Users top up the pump's oil through a hole in the roof of its case, and this part closes it. They must be able to undo it by hand, with oily fingers.

The hole is threaded M18 × 1.5 through about 5 mm of aluminium. Round it is a flat seat 26 mm in diameter, which is your datum. An O-ring of 18 mm bore and 3 mm cord lies on the seat and should be squeezed to 2.4 mm. Below the seat there is 15 mm of free depth.

The case holds mineral oil and its vapour at about 80 °C, with up to 0.1 bar above the room's pressure. Oil splashes against the underside. The plug comes out a few times a year.

Plan for 3,000 a year at a low price.

The load is small: 0.01 MPa over the 21 mm mean circle of the O-ring is 3.5 N. The squeezed O-ring itself pushes harder, with roughly 2 N per mm of its 66 mm length, or about 130 N. The 5 mm of thread has some 130 mm² in shear, so it carries about 1 MPa, which is little for polypropylene even at 80 °C. A plastic plug is therefore enough; how polypropylene stands the hot oil is to be tested. Injection moulding forms the M18 × 1.5 thread directly, in a ring that unscrews from the part.

A collar 25 mm in diameter covers the O-ring, which is 24 mm outside, and stays within the 26 mm seat. The shank is 10 mm long below the collar. With the ring squeezed to 2.4 mm it reaches right through the roof, so all 5 mm of thread is used, about three turns.

The grip is a hexagon 17 mm across flats that rises 10.5 mm above the collar. Its corners are rounded to 4 mm, so it turns by hand without hurting.

The plug is hollow from below, with a 12 to 12.8 mm bore that stops 2.2 mm under the top. This keeps most walls at 2 to 3 mm, so they cool without sinking.

CAD program (build123d, mm):

```python
"""Fill plug. z = 0 is the underside of the collar, 2.4 mm above the seat when the O-ring is squeezed; the grip points up."""

from build123d import *

FILL_D = 18
UP = (Align.CENTER, Align.CENTER, Align.MIN)
CUT = Mode.SUBTRACT


def half_section(points):
    """The face between the z axis and an outline of (r, z)."""
    ends = [(0, z) for r, z in (points[-1], points[0]) if r]
    return Face(Wire.make_polygon([(r, 0, z) for r, z in [*points, *ends]]))


with BuildPart() as plug:
    with BuildSketch():
        RegularPolygon(8.5, 6, major_radius=False)
    extrude(amount=13.5, taper=1)
    fillet(plug.edges().group_by(Axis.Z)[1], 4)
    fillet(plug.edges().group_by(Axis.Z)[-1], 1)
    revolve(half_section([(FILL_D / 2 - 1, -10), (FILL_D / 2, -9), (FILL_D / 2, 0), (12.5, 0), (12.5, 2.5), (12, 3)]), Axis.Z)
    with Locations((0, 0, -10)):
        Cone(6.4, 6, 21.3, align=UP, mode=CUT)
    fillet(plug.edges(Select.LAST).sort_by(Axis.Z)[-1], 0.6)

result = plug.part
```
